Every test bench we ship needs a plate for maker, type and serial number. It goes on the front of the cabinet, at the right-hand end of the upper rail, and runs on over the corner post.

- Rail and post have 40 mm wide faces, of which 37 mm are flat; a closed slot about 10 mm wide runs along the middle of each.
- A worktop overhangs the rail by 4 mm.
- The plate must stay put without holes in the rail.
- People brush past it, and it is wiped with oily rags.
- 40 a year, each with its own number.

The flat of the rail limits the height. At 35 mm the plate uses nearly all of the 37 mm and does not overhang it, with nothing for a sleeve or rag to catch. It is 72 mm long.

It is glued. Beside the two slots some 1,700 mm² bear on aluminium, plenty for a plate of a few grams. So it has no screw holes.

Aluminium 5052, 1 mm thick, bridges the slots without dishing under a thumb, takes no harm from oil, and hides under the worktop's 4 mm overhang. It is cut by laser, since 40 a year would never pay for a punch. The corners have a 2 mm radius so that they neither scratch nor lift.

A blank plate would tell nobody maker, type or number. Before it is glued on, all three are engraved by laser, about 0.1 mm deep in letters 4 mm high, since oily rags would in time wipe off ink. Each plate has its own number, so the lettering goes to the laser with the bench's order, and the program draws the plate without it.

The part in CadQuery (millimetres):

```python
"""Nameplate."""

import cadquery as cq


def make_nameplate():
    """Maker, type and serial number are engraved by laser, 0.1 deep, before it is glued on. The number differs from plate to plate, so the lettering is left out."""
    return cq.Workplane("XY").rect(72, 35).extrude(1).edges("|Z").fillet(2)


result = make_nameplate()
```
